This plate is the centrepiece of a men's bracelet: an ornamental old door key with a finely patterned head, lying on the back of a 170 to 180 mm wrist. Measured from the point where the chain's end ring (2 mm wire, 6.8 mm inside) bears near its tip, an open hook of 2.5 mm wire bears in its head 55 mm away; the hook's mouth is 6.1 mm wide, and its return leg reaches 8.6 mm from the bottom of the bend, passing behind the head. The two pull apart with up to 50 N, which must leave no set. It is worn on skin, so edges need at least 0.2 mm radius, lead stays under 0.05 % and nickel is barred. The shop makes 3,000 a year, has no foundry and little bench time, and the key may be 70 mm long at most.

With no foundry and little bench time, I strike the key cold from 2.5 mm soft brass sheet, so one pair of dies gives arch, grooves and pattern. Relief stays within 0.3 of the thickness, 0.75 mm.

The 100 mm arch follows the wrist. It bows 3.7 mm off the line of pull, which puts about 45 MPa into the narrowest section of the blade; soft brass bears 110.

The head is 23 mm across. Its 6.5 mm hole sits 4 mm outward of centre and leaves a 4.25 mm strip, and the hook's return leg, reaching 8.6 mm, passes well beyond it. The tip hole is 3 mm, for play round the ring's wire, with 1.1 mm of wall below its seat. The 60 degree seat goes 0.75 mm deep, below the 0.6 mm groove, so the ring meets no raw edge.

Outer edges have 0.3 mm radii, but the grooves cut into them at the tip and along the teeth. The edges left there, the grooves' own edges along the face, those of the pattern and those of the chamfered hole mouths have none. That misses the 0.2 mm, and polishing has to ease them to it.

The part in build123d (millimetres):

```python
"""Key. The arched key, struck cold from sheet. Its back is smooth.

x runs along it toward the head and z out of its face. The origin is the crown of the arched face; the end ring bears at about x = -29.
"""

from math import asin, degrees, radians, sqrt, tan
from build123d import *

KEY_T = 2.5
ARCH_R = 100  # follows the back of the wrist
TAPER = 1  # of the trimmed edge
EDGE_R = 0.3
BOW_D, BOW_X = 23, 18.5
BOW_HOLE_D, BOW_HOLE_X = 6.5, 22.5
TIP_HOLE_D, TIP_HOLE_X = 3, -28  # lies under the end ring
HOLE_CHAMFER = 0.2
HOLES = (BOW_HOLE_D, BOW_HOLE_X), (TIP_HOLE_D, TIP_HOLE_X)
TIP_SEAT, TIP_SEAT_CONE = 0.75, 60  # a struck chamfer that reaches below the groove, so that the ring meets no raw edge
BACK_Y = -3.5
BLADE = [  # corners (x, y, radius) from the back round the tip, along the teeth and over the shoulder
    (-28.2, BACK_Y, 0.8), (-31.6, -0.1, 0.6), (-29.4, 3, 0.8), (-26.2, 2.3, 1.2),
    (-24.4, 3.8, 0.6), (-21.2, 1.6, 1.8), (-18.8, 3.8, 0.6), (-15.3, 1.6, 1.8),
    (-12.8, 3.2, 0.8), (-11, 2.2, 1.2), (-9, 3.3, 0.8), (-6.8, 2.2, 1.2), (-5.2, 2.9, 0.8),
    (-2.2, 1.1, 1.8), (2, 5, 2), (2.2, 7.7, 0.7)]
NECK = [(8, 4.4, 2.8), (BOW_X - BOW_D / 2, BACK_Y, 7)]  # where the shoulder and the back blend into the bow
GROOVES = [(-0.7, 0.5, 2.6, 0.6, 8.5), (3, 3.8, 5.4, 0.5, 7.2)]  # y of edge, root and edge; depth; x where it would fade out on a flat face (the arch ends it 0.7 sooner)
RUNOUT_R, GROOVE_ARC = 30, 25
RIM = 0.8
FIELD_X, FIELD_EDGE = 10.4, 10.4  # place and length of the knurled field's straight edge
FIELD_DEPTH = 0.1  # of the studs' tops under the rims
KNURL_PITCH, KNURL_W = 0.8, 0.4
KNURL_DEPTHS = 0.25, 0.2  # of the right-hand and the left-hand lines


def on_arch(x, y=0):
    """A place on the key's face, with z square to it."""
    return Location((x, y, sqrt(ARCH_R**2 - x**2) - ARCH_R), (0, degrees(asin(x / ARCH_R)), 0))


def mouths(x):
    """Both ends of a hole through the key, with z pointing out of it."""
    face = on_arch(x) * Rot(Z=90)
    return face, face * Pos(Z=-KEY_T) * Rot(X=180)


def under_face(depth):
    """All that lies deeper than this under the key's face."""
    return Solid.make_cylinder(ARCH_R - depth, 4 * BOW_D, Plane((0, -2 * BOW_D, -ARCH_R), x_dir=(0, 0, -1), z_dir=(0, 1, 0)))


def knurl_lines(hand, depth):
    """One set of diagonal V lines across the bow."""
    with BuildLine():
        path = Polyline(*[(on_arch(BOW_X + u, hand * u) * Pos(Z=-FIELD_DEPTH)).position for u in (BOW_D * k / 10 for k in range(-5, 6))])
    with BuildPart() as lines:
        with BuildSketch(Plane(path @ 0, x_dir=on_arch(BOW_X).z_axis.direction.cross(path % 0), z_dir=path % 0)):
            Polygon((0, -depth), (KNURL_W * 3 / 4, depth / 2), (-KNURL_W * 3 / 4, depth / 2), align=None)  # the V runs on past the face
        line = sweep(path=path, transition=Transition.RIGHT, mode=Mode.PRIVATE)
        with GridLocations(0, KNURL_PITCH * sqrt(2), 1, int(BOW_D / KNURL_PITCH) - 1):
            add(line)
    return lines.part


def coin(plate):
    """An arched plate with the key's face struck into it: two grooves, the tip hole's seat and the sunken, knurled field."""
    with BuildSketch() as field:  # between the bow's rim, the hole's rim and the neck
        with Locations((BOW_X, 0)):
            Circle(BOW_D / 2 - RIM)
        with Locations((BOW_HOLE_X, 0)):
            Circle(BOW_HOLE_D / 2 + RIM, mode=Mode.SUBTRACT)
        Polygon((FIELD_X, FIELD_EDGE / 2), (0, FIELD_EDGE / 2 + FIELD_X), (0, -FIELD_EDGE / 2 - FIELD_X), (FIELD_X, -FIELD_EDGE / 2), align=None, mode=Mode.SUBTRACT)
    with BuildPart() as struck:
        add(plate)
        for near, root, far, depth, end in GROOVES:
            start = on_arch(end - sqrt(2 * RUNOUT_R * depth))
            with BuildSketch(Plane(start.position, x_dir=(0, 1, 0), z_dir=start.x_axis.direction), mode=Mode.PRIVATE) as vee:
                Polygon((root, -depth), (2 * far - root, depth), (2 * near - root, depth), align=None)
            for centre in (0, 0, -ARCH_R), (start * Pos(Z=RUNOUT_R)).position:  # along the blade, then out of the neck
                revolve(vee.sketch, Axis(centre, (0, -1, 0)), GROOVE_ARC, mode=Mode.SUBTRACT)
        with Locations(mouths(TIP_HOLE_X)[0]):
            Cone(TIP_HOLE_D / 2, TIP_HOLE_D / 2 + 2 * TIP_SEAT * tan(radians(TIP_SEAT_CONE / 2)), 2 * TIP_SEAT, mode=Mode.SUBTRACT)
        window = extrude(field.sketch, BOW_D, both=True, mode=Mode.PRIVATE)
        add(window - under_face(FIELD_DEPTH), mode=Mode.SUBTRACT)
        for hand, depth in zip((1, -1), KNURL_DEPTHS):
            add(knurl_lines(hand, depth) & window, mode=Mode.SUBTRACT)
    return struck.part


with BuildSketch() as outline:
    Polygon((BOW_X, BACK_Y), *[(x, y) for x, y, _ in BLADE], NECK[0][:2], align=None)
    with Locations((BOW_X, 0)):
        Circle(BOW_D / 2)
    for x, y, r in BLADE + NECK:
        fillet(outline.vertices().sort_by_distance((x, y, 0))[0], r)
with BuildPart() as key:
    extrude(outline.sketch, -4 * KEY_T)
    draft(key.faces().filter_by(Plane.XY, reverse=True), Plane.XY.offset(-KEY_T), TAPER)
    add(under_face(0), mode=Mode.INTERSECT)
    add(under_face(KEY_T), mode=Mode.SUBTRACT)
    fillet(key.faces().sort_by(SortBy.AREA)[-2:].edges(), EDGE_R)
    for d, x in HOLES:
        with Locations(*mouths(x)):
            CounterSinkHole(d / 2, d / 2 + HOLE_CHAMFER, KEY_T, counter_sink_angle=90)

result = coin(key.part)
```
